- Closes a small servo's gear room, holds the shaft's upper bearing and hangs the servo in its tray.
- Datum: output axis at the joint face; x toward the far end, z up, mm.
- Gearbox below: 40.5 x 20.5, from x −10; upstand 38.1 x 17.9 x 0.7, broken at the screws and pegs; pegs 1.98 x 1.8 at (15.5, ±8.3).
- Bearing 6 x 10 x 3, from z 8.5.
- Pin bushes at x 11 and 20: body 3.64 x 1.4, flange against z 8.55.
- Screws: 2 mm from below, x −7.5 and 28, y ±7.75, to z 6.1; 1.6 mm from above, (6.85, ±8.15).
- Gears (Ø, x, top z): 17.3, 0, 5.5; 14.5, 11, 8.2; 14.5, 20, 1.5; 10, 20, 5.6.
- Ø2 pin, radius 5.9, up to z 8, neutral at −x: stop it at ±90°, 120 N.
- Tray face z 2.5; bushes on 48 x 10 about x 10.25, for 4.5 holes, 2.5 thick.
- Horn above z 13.5; bearing load 140 N.
- Label on top: 10.4 x 15.6 x 0.2, centred at x 17.45.
- 20,000 a year.

One piece has to join ears, bearing seat, stops and screw columns, and 20,000 a year pays for a mould. PA6-GF30 gives stiffness at low mass.

The walls are 1.1 mm at the ends, 0.9 mm where these stand back under the ears, and 1.2 mm at the sides, with 0.5 degrees of draft. The parting line follows the lower edge and steps up under the ears. The ears are 2.5 mm thick and span 54 mm, each with a rib on top, and their 4.5 mm holes open to the ends.

The bearing is pressed into a 9.96 mm seat in a boss with a 1.2 mm wall. Bearing seat, bush seats and peg holes are milled together after moulding, because they set the gear centres.

Two ribs 1.4 mm thick, each with a web behind it, face the stop pin. Their faces stand 1.0 mm past the output axis, equal to the pin's radius, so contact comes at 90 degrees. The 1.6 mm screws sink into bulges beside the hump that clears the upper gear.

The part in FreeCAD (millimetres):

```python
"""Top cover.

The origin is the middle of the servo's base: the joint face lies at z = 25 and the output axis at x = -10.25.
The cable end is at -x, the motor end at +x.
"""

import math
import FreeCAD as App
import Part
from FreeCAD import Vector

LENGTH, WIDTH, CORNER_R = 40.5, 20.5, 0.5
DECK_TOP = 25.0
WALL, DRAFT, ROOT_R = 1.2, 0.5, 0.3
CASE_SCREW_X = 17.75
CASE_SCREW_Y = 7.75
CASE_SCREWS = [(i * CASE_SCREW_X, j * CASE_SCREW_Y) for i in (-1, 1) for j in (-1, 1)]
CASE_PILOT_D = 1.7
CASE_PILOT_DEPTH = 6.6
COLUMN_R = 1.9
OUTPUT_X = -LENGTH / 2 + 10
CENTRE_X = OUTPUT_X + 11
MOTOR_X = CENTRE_X + 9
PEG_X = (CENTRE_X + MOTOR_X) / 2
PEG_Y = 8.3
PEG_HOLE_D = 2.0
PEG_H = 1.8
PEG_BOSS_R = 1.8
PEGS = [(PEG_X, j * PEG_Y) for j in (-1, 1)]
PEG_HOLE_DEPTH = PEG_H + 0.4
PEG_CORE_DEPTH = 8
EAR_Z, EAR_T, EAR_SPAN, EAR_R = 27.5, 2.5, 54, 1.7
MOUNT_X, MOUNT_Y, MOUNT_D, THROAT = 48, 10, 4.5, 2.5  # standard servo mount, four holes on 48 x 10
EAR_RIB_L, EAR_RIB_W, EAR_RIB_H, EAR_EDGE_R = 5, 1.0, 0.8, 0.3
SET_BACK, SET_BACK_X, SHUT_OFF = 0.2, 19.2, 5
SHOULDER, SHOULDER_R = [(-LENGTH / 2, 32.1), (-18.5, 34.0), (10, 34.0), (LENGTH / 2, 32.1)], 40
HUMP_FOOT, HUMP_TOP, HUMP_R, HUMP_W, HUMP_DRAFT, HUMP_EDGE_R = 31.0, 35.9, 9.9, 18.1, 2, 0.3
WAIST_R = 2.0  # where the hump's round part meets its straight part, inside the top screws' bulges
SLOPE, SLOPE_R = [(15.1, HUMP_TOP), (19.6, 32.2)], 2
BOSS_D, BOSS_TOP, DISC_D, DISC_STEP, CASE_TOP, SHAFT_HOLE_D = 13.4, 37.0, 11.8, 0.25, 37.7, 6.3
BOSS_RIBS, BOSS_RIB_R, BOSS_RIB_W, BOSS_RIB_H = 6, 8.7, 0.8, (0.7, 0.4)
FRAME_X, FRAME_L, FRAME_W, FRAME_H, FRAME_BAR = 7.2, 12.0, 17.2, 0.8, 0.6
LABEL_Z = 36.2
TOP_SCREW_X = -3.4
TOP_SCREW_Y = 8.15
TOP_SCREW_Z = 34.9
TOP_SCREWS = [(TOP_SCREW_X, j * TOP_SCREW_Y) for j in (-1, 1)]
SMALL_CLEAR_D = 1.8
SMALL_BOSS_R = 1.7
COUNTERBORE_D = 3.6
END_WALL, CEILING = 1.1, [(-LENGTH / 2, 31.4), (-15, 32.8), (9, 32.8), (LENGTH / 2, 30.9)]
FLOOR_Z, FLOOR_T = 21.7, 1.1
FLOOR_TOP = FLOOR_Z + FLOOR_T
FIRST_FACE, SECOND_FACE, THIRD_FACE, OUTPUT_FACE = 1.0, 1.3, 2.0, 3.5
BUSH_SEAT_D = 3.6
BUSH_FLANGE_T = 0.3
BUSH_BOSS_D = 5.6
COVER_SEAT_DEPTH = 1.5
GEAR_GAP, END_PLAY, PINION_PROUD = 0.6, 0.25, 0.1
DECK_BUSH_Z = FLOOR_TOP + 0.1
FIRST_PINION_Z = DECK_BUSH_Z + BUSH_FLANGE_T
FIRST_WHEEL_Z = FIRST_PINION_Z + PINION_PROUD
SECOND_WHEEL_Z = FIRST_WHEEL_Z + FIRST_FACE + GEAR_GAP
OUTPUT_WHEEL_Z = SECOND_WHEEL_Z + SECOND_FACE + GEAR_GAP
THIRD_WHEEL_Z = OUTPUT_WHEEL_Z + OUTPUT_FACE + GEAR_GAP
STACK_TOP = THIRD_WHEEL_Z + THIRD_FACE + PINION_PROUD
COVER_BUSH_Z = STACK_TOP + END_PLAY + BUSH_FLANGE_T
STOP_RIB_T = 1.4
STOP_WEB_L = 4.0
STOP_RIB_Z = 30.9
STOP_PIN_D = 2
UPPER_OUTSIDE, UPPER_WIDTH = 10, 3
UPPER_Z, RELIEF_D, RELIEF_DEPTH = 33.5, 8.8, 0.2
UPPER_SEAT_D = UPPER_OUTSIDE - 0.04


def tan(degrees):
    return math.tan(math.radians(degrees))


def polar(radius, degrees):
    return radius * math.cos(math.radians(degrees)), radius * math.sin(math.radians(degrees))


def rounded_rectangle(length, width, radius, z, x=0.0):
    """A wire at height z, centred on (x, 0)."""
    a, b = length / 2 - radius, width / 2 - radius
    corners = [(a, b), (-a, b), (-a, -b), (a, -b)]
    arcs = []
    for k, (cx, cy) in enumerate(corners):
        turns = [polar(radius, 90 * k + t) for t in (0, 45, 90)]
        arcs.append([Vector(x + cx + px, cy + py, z) for px, py in turns])
    edges = []
    for k, points in enumerate(arcs):
        edges.append(Part.Arc(*points).toShape())
        edges.append(Part.makeLine(points[2], arcs[(k + 1) % 4][0]))
    return Part.Wire(edges)


def drafted_block(length, width, radius, z, height, draft):
    """A rounded block that narrows upwards by the draft angle."""
    d = height * tan(draft)
    return Part.makeLoft([rounded_rectangle(length, width, radius, z),
                          rounded_rectangle(length - 2 * d, width - 2 * d, radius - d, z + height)], True, True)


def discs(z, centres, diameter, height):
    return [Part.makeCylinder(diameter / 2, height, Vector(x, y, z)) for x, y in centres]


def side_view(points, half_width=WIDTH):
    """A polygon of (x, z) points, extruded to both sides of the case's middle plane."""
    corners = [Vector(x, -half_width, z) for x, z in points]
    return Part.Face(Part.makePolygon(corners + corners[:1])).extrude(Vector(0, 2 * half_width, 0))


def blended(points, corner, radius):
    """A side view with one corner rounded."""
    k = points.index(corner)
    rest = [Vector(x, -WIDTH, z) for x, z in points[k + 1:] + points[:k]]
    tip = Vector(corner[0], -WIDTH, corner[1])
    ahead = (rest[0] - tip).normalize()
    back = (rest[-1] - tip).normalize()
    half_angle = ahead.getAngle(back) / 2
    reach = radius / math.tan(half_angle)
    middle = tip + (ahead + back).normalize() * (radius / math.sin(half_angle) - radius)
    start, end = tip + ahead * reach, tip + back * reach
    edges = Part.makePolygon([start] + rest + [end]).Edges
    edges.append(Part.Arc(end, middle, start).toShape())
    return Part.Face(Part.Wire(edges)).extrude(Vector(0, 2 * WIDTH, 0))


def hump_plan(z, inset=0.0, draw_in=0.0):
    """Round about the output shaft, then straight to the motor end; draw_in is the draft's share at height z."""
    radius, half, reach, end = HUMP_R - inset, HUMP_W / 2 - inset, TOP_SCREW_X - OUTPUT_X, LENGTH / 2 - 0.5
    leave = math.degrees(math.atan2(half, reach) + math.acos(radius / math.hypot(reach, half)))
    c, s = polar(1, leave)
    waist_y = half + WAIST_R
    waist_x = OUTPUT_X + (radius + WAIST_R - waist_y * s) / c
    waist = [polar(WAIST_R + draw_in, a) for a in (leave, (leave + 90) / 2, 90)]
    radius, half, end = radius - draw_in, half - draw_in, end - draw_in
    plan = [(OUTPUT_X + radius * c, radius * s)] + [(waist_x - x, waist_y - y) for x, y in waist] + [(end, half)]
    t, w0, w1, w2, e = [Vector(x, y, z) for x, y in plan]
    mt, m0, m1, m2, me = [Vector(x, -y, z) for x, y in plan]
    return Part.Wire([
        Part.Arc(t, Vector(OUTPUT_X - radius, 0, z), mt).toShape(),
        Part.makeLine(mt, m0),
        Part.Arc(m0, m1, m2).toShape(),
        Part.makeLine(m2, me),
        Part.makeLine(me, e),
        Part.makeLine(e, w2),
        Part.Arc(w2, w1, w0).toShape(),
        Part.makeLine(w0, t),
    ])


def hump(inset=0.0):
    (x0, z0), (x1, z1) = SLOPE
    run = (x1 - x0) / (z0 - z1)
    shift = inset * (math.hypot(1, run) - run)
    foot = HUMP_FOOT - inset
    top, low = (x0 - shift, z0 - inset), (x0 - shift + run * (z0 - HUMP_FOOT), foot)
    height = CASE_TOP - HUMP_FOOT
    part = Part.makeLoft([hump_plan(foot, inset), hump_plan(foot + height, inset, height * tan(HUMP_DRAFT))], True, True)
    part = part.common(blended([top, low, (-LENGTH, foot), (-LENGTH, top[1])], top, SLOPE_R - inset))
    lengthwise = [e for e in part.Edges if e.BoundBox.XLength > 0.01]
    crest = [e for e in lengthwise if e.CenterOfMass.z > top[1] - 0.01
             or (e.CenterOfMass.x > top[0] - SLOPE_R and e.CenterOfMass.z > z1 + 1 - inset)]
    return part.makeFillet(ROOT_R if inset else HUMP_EDGE_R, crest)


def stop_plan(side, z, grow=0.0):
    """A stop rib with its web, grown all round."""
    x, y = OUTPUT_X + STOP_PIN_D / 2, UPPER_OUTSIDE / 2 + 0.1
    left, near, far = x - grow, y - grow, y + WIDTH / 2 + grow
    rib, web, back = x + STOP_RIB_T + grow, x + STOP_WEB_L + grow, y + STOP_RIB_T + grow
    points = [(left, near), (web, near), (web, back), (rib, back), (rib, far), (left, far), (left, near)]
    return Part.makePolygon([Vector(px, side * py, z) for px, py in points])


def top_cover_room():
    """The gear room under the top cover, with its seats, columns and stops."""
    pins = [(CENTRE_X, 0), (MOTOR_X, 0)]
    walls = drafted_block(LENGTH - 2 * END_WALL, WIDTH - 2 * WALL, 1.0, DECK_TOP, HUMP_TOP - DECK_TOP, DRAFT)
    room = walls.common(side_view([*CEILING, (LENGTH / 2, DECK_TOP), (-LENGTH / 2, DECK_TOP)]))
    room = room.makeFillet(ROOT_R, [e for e in room.Edges if e.CenterOfMass.z > EAR_Z + EAR_T and abs(e.CenterOfMass.y) > 1])
    room = room.fuse(hump(WALL).common(walls)).removeSplitter()
    # Screw and peg columns, a full wall under each counterbore, the bearing's boss and the bushes' bosses hang from the roof
    for centres, radius, z in ((CASE_SCREWS, COLUMN_R, DECK_TOP), (TOP_SCREWS, SMALL_BOSS_R, DECK_TOP), (PEGS, PEG_BOSS_R, DECK_TOP),
                               (TOP_SCREWS, COUNTERBORE_D / 2 + WALL, TOP_SCREW_Z - WALL),
                               ([(OUTPUT_X, 0)], UPPER_OUTSIDE / 2 + WALL, UPPER_Z), (pins, BUSH_BOSS_D / 2, COVER_BUSH_Z)):
        height = HUMP_TOP - z
        room = room.cut([Part.makeCone(radius, radius + height * tan(DRAFT), height, Vector(x, y, z)) for x, y in centres])
    # Two ribs, each with a web behind it, stop the output gear's pin a quarter turn each way from neutral
    height = HUMP_TOP - STOP_RIB_Z
    for j in (-1, 1):
        room = room.cut(Part.makeLoft([stop_plan(j, STOP_RIB_Z), stop_plan(j, HUMP_TOP, height * tan(DRAFT))], True, True))
    # Seats for the bearing and the bushes
    seats = discs(UPPER_Z, [(OUTPUT_X, 0)], UPPER_SEAT_D, UPPER_WIDTH)
    seats += discs(UPPER_Z, [(OUTPUT_X, 0)], RELIEF_D, UPPER_WIDTH + RELIEF_DEPTH)
    seats += discs(COVER_BUSH_Z, pins, BUSH_SEAT_D, COVER_SEAT_DEPTH)
    seats.append(Part.makeCone(UPPER_OUTSIDE / 2 + 0.1, UPPER_OUTSIDE / 2 - 0.1, 0.5, Vector(OUTPUT_X, 0, UPPER_Z)))
    for seat in seats:
        room = room.fuse(seat)
    return room.removeSplitter()


def slot(radius, z):
    """The plan of the ear ribs."""
    x = LENGTH / 2 + EAR_RIB_L - EAR_RIB_W / 2
    a, b, c, d = Vector(x, -radius, z), Vector(x, radius, z), Vector(-x, radius, z), Vector(-x, -radius, z)
    return Part.Wire([
        Part.Arc(a, Vector(x + radius, 0, z), b).toShape(),
        Part.makeLine(b, c),
        Part.Arc(c, Vector(-x - radius, 0, z), d).toShape(),
        Part.makeLine(d, a),
    ])


ear_top = EAR_Z + EAR_T
ear_ribs = Part.makeLoft([slot(EAR_RIB_W / 2, ear_top),
                          slot(EAR_RIB_W / 2 - EAR_RIB_H * tan(HUMP_DRAFT), ear_top + EAR_RIB_H)], True, True)
ear_ribs = ear_ribs.makeFillet(EAR_EDGE_R, [e for e in ear_ribs.Edges if e.CenterOfMass.z > ear_top + EAR_RIB_H - 0.01])

cover = drafted_block(LENGTH, WIDTH, CORNER_R, DECK_TOP, HUMP_TOP - DECK_TOP, DRAFT)
# The shoulder has a chamfer at the cable end, and a long blend down to the motor end
cover = cover.common(blended([*SHOULDER, (LENGTH / 2, DECK_TOP), (-LENGTH / 2, DECK_TOP)], SHOULDER[2], SHOULDER_R))
# The end walls stand back under the ears
lean = (EAR_Z - DECK_TOP) * tan(SHUT_OFF)
for i in (-1, 1):
    cover = cover.cut(side_view([(i * (SET_BACK_X - lean), DECK_TOP), (i * LENGTH, DECK_TOP), (i * LENGTH, EAR_Z), (i * SET_BACK_X, EAR_Z)]))
cover = cover.fuse(drafted_block(LENGTH - 2 * SET_BACK, WIDTH - 2 * SET_BACK, CORNER_R, DECK_TOP, EAR_Z - DECK_TOP, -DRAFT)).removeSplitter()
# Ears with four open slots and a rib each
ears = drafted_block(EAR_SPAN, WIDTH - 2 * (EAR_Z - DECK_TOP) * tan(DRAFT), EAR_R, EAR_Z, EAR_T, DRAFT)
for i in (-1, 1):
    for j in (-1, 1):
        hole = Part.makeCylinder(MOUNT_D / 2, EAR_T, Vector(i * MOUNT_X / 2, j * MOUNT_Y / 2, EAR_Z))
        throat = Part.makeBox(EAR_SPAN - MOUNT_X, THROAT, EAR_T,
                              Vector(i * EAR_SPAN / 2 - (EAR_SPAN - MOUNT_X) / 2, j * MOUNT_Y / 2 - THROAT / 2, EAR_Z))
        ears = ears.cut(hole).cut(throat)
cover = cover.fuse(ears).removeSplitter()
cover = cover.fuse(ear_ribs).removeSplitter()
# Gear hump, output boss with its ribs, and label frame
cover = cover.fuse(hump()).removeSplitter()
boss_h = BOSS_TOP - HUMP_TOP
boss = Part.makeCone(BOSS_D / 2, BOSS_D / 2 - boss_h * tan(HUMP_DRAFT), boss_h, Vector(OUTPUT_X, 0, HUMP_TOP))
boss = boss.makeFillet(0.2, [e for e in boss.Edges if e.CenterOfMass.z > BOSS_TOP - 0.01])
cover = cover.fuse(boss)
rim, crown = (DISC_D / 2 - 0.1, BOSS_TOP + DISC_STEP), (SHAFT_HOLE_D / 2 - 0.1, CASE_TOP)
dx, dz = rim[0] - crown[0], crown[1] - rim[1]
dome_r = (dx ** 2 + dz ** 2) / (2 * dz)
half_turn = math.asin(dx / dome_r) / 2
middle = (crown[0] + dome_r * math.sin(half_turn), crown[1] - dome_r * (1 - math.cos(half_turn)))
profile = [Vector(OUTPUT_X + x, 0, z) for x, z in (crown, (0, CASE_TOP), (0, BOSS_TOP), (DISC_D / 2, BOSS_TOP), rim)]
edges = Part.makePolygon(profile).Edges
edges.append(Part.Arc(profile[-1], Vector(OUTPUT_X + middle[0], 0, middle[1]), profile[0]).toShape())
disc = Part.Face(Part.Wire(edges)).revolve(Vector(OUTPUT_X, 0, 0), Vector(0, 0, 1), 360)
cover = cover.fuse(disc).removeSplitter()
root = BOSS_D / 2 - 0.2
rib = side_view([(root, 0), (BOSS_RIB_R, 0), (BOSS_RIB_R - 0.1, BOSS_RIB_H[1]), (root, BOSS_RIB_H[0])], BOSS_RIB_W / 2)
for k in range(BOSS_RIBS):
    turned = rib.rotated(Vector(0, 0, 0), Vector(0, 0, 1), k * 360 / BOSS_RIBS)
    cover = cover.fuse(turned.translated(Vector(OUTPUT_X, 0, HUMP_TOP)))
frame = Part.Face(rounded_rectangle(FRAME_L, FRAME_W, 0.5, HUMP_TOP, FRAME_X)).extrude(Vector(0, 0, FRAME_H))
cover = cover.fuse(frame).removeSplitter()
label = rounded_rectangle(FRAME_L - 2 * FRAME_BAR, FRAME_W - 2 * FRAME_BAR, 0.2, LABEL_Z, FRAME_X)
cover = cover.cut(Part.Face(label).extrude(Vector(0, 0, FRAME_H)))
# The two top screws sink into bulges of the hump's sides
cover = cover.fuse(discs(HUMP_FOOT, TOP_SCREWS, COUNTERBORE_D, TOP_SCREW_Z - HUMP_FOOT)).removeSplitter()
cover = cover.cut(discs(TOP_SCREW_Z, TOP_SCREWS, COUNTERBORE_D, HUMP_TOP - TOP_SCREW_Z))
cover = cover.cut(top_cover_room())
cover = cover.cut(discs(UPPER_Z, [(OUTPUT_X, 0)], SHAFT_HOLE_D, CASE_TOP - UPPER_Z))
depth = TOP_SCREW_Z - DECK_TOP
cover = cover.cut([Part.makeCone(SMALL_CLEAR_D / 2 + depth * tan(DRAFT), SMALL_CLEAR_D / 2, depth, Vector(x, y, DECK_TOP)) for x, y in TOP_SCREWS])
cover = cover.cut(discs(DECK_TOP, CASE_SCREWS, CASE_PILOT_D, CASE_PILOT_DEPTH))
cover = cover.cut(discs(DECK_TOP, PEGS, CASE_PILOT_D, PEG_CORE_DEPTH))
cover = cover.cut(discs(DECK_TOP, PEGS, PEG_HOLE_D, PEG_HOLE_DEPTH))

result = cover.removeSplitter()
Part.show(result)
```
